- Separates live air from pilot air in a main valve and guides its sliding spool.
- Datum: a shoulder in the aluminium valve body where a 38 mm bore widens to 42 mm. The 42 mm bore is 22 mm long and is closed by the inlet flange.
- Spool: a stainless tube of 17.95 mm that slides 4 mm through the guide. A hub of 24 mm lands on the guide's front face with up to 620 N.
- Inlet pipe: its 24 mm nose reaches in from the flange to 10 mm behind the shoulder. Air leaves through four 7 mm side ports and must flow freely round the nose to the spool's end.
- Pressure: 7 bar behind, 0 to 7 bar in front; tight both at the spool and at the body.
- Lubricated air. 25 a year.

One turned cup does the guiding, the sealing and its own holding. The floor is 6 mm thick with an 18 mm bore for the spool, and leaves 4 mm to the pipe's nose. Brass C360 runs well against the stainless tube and cuts cleanly.

Two grooves take O-rings of 1.5 mm cord. The inner one is 20.55 mm across, for a light squeeze where the spool slides; the outer one is 39.6 mm, for a firmer squeeze at rest. Outside, bore and grooves are cut in one chucking, so the spool is squeezed evenly.

With the pilot vented, 7 bar on 1,130 mm² presses the cup against the shoulder with 790 N. If the pressure reverses, its skirt meets the flange. At 21.9 mm the cup is 0.1 mm short of it, so the flange can close fully.

The skirt is 36 mm inside, which leaves 6 mm round the nose for the air.

The part in CadQuery (millimetres):

```python
"""Spool guide."""

import cadquery as cq

SEAL_GAP = 1.2
SLIDING_GAP = 1.3
SEAL_W, SLIDING_W = 2.15, 2  # widths of the O-rings' grooves

VALVE_L = 60
GUIDE_Z = 38
GUIDE_D = 42
GUIDE_T = 6
SPOOL_D = 18
GUIDE_SEAL_Z = 2
SPOOL_LAND = SPOOL_D - 0.05
GUIDE_LAND = GUIDE_D - 0.08
GUIDE_L = VALVE_L - GUIDE_Z - 0.1
CHAMFER = 0.3

# (diameter, z) points
outside = [
    (GUIDE_LAND - 2 * CHAMFER, 0),
    (GUIDE_LAND, CHAMFER),
    (GUIDE_LAND, GUIDE_SEAL_Z),
    (GUIDE_D - 2 * SEAL_GAP, GUIDE_SEAL_Z),
    (GUIDE_D - 2 * SEAL_GAP, GUIDE_SEAL_Z + SEAL_W),
    (GUIDE_LAND, GUIDE_SEAL_Z + SEAL_W),
    (GUIDE_LAND, GUIDE_L - 4),
    (GUIDE_D - 1, GUIDE_L - 4),
    (GUIDE_D - 1, GUIDE_L),
]
inside = [
    (SPOOL_D + 2 * CHAMFER, 0),
    (SPOOL_D, CHAMFER),
    (SPOOL_D, GUIDE_SEAL_Z),
    (SPOOL_LAND + 2 * SLIDING_GAP, GUIDE_SEAL_Z),
    (SPOOL_LAND + 2 * SLIDING_GAP, GUIDE_SEAL_Z + SLIDING_W),
    (SPOOL_D, GUIDE_SEAL_Z + SLIDING_W),
    (SPOOL_D, GUIDE_T),
    (36, GUIDE_T),
    (36, GUIDE_L),
]

result = (
    cq.Workplane("XZ")
    .polyline([(d / 2, z) for d, z in outside + inside[::-1]])
    .close()
    .revolve(360, (0, 0, 0), (0, 1, 0))
)
```
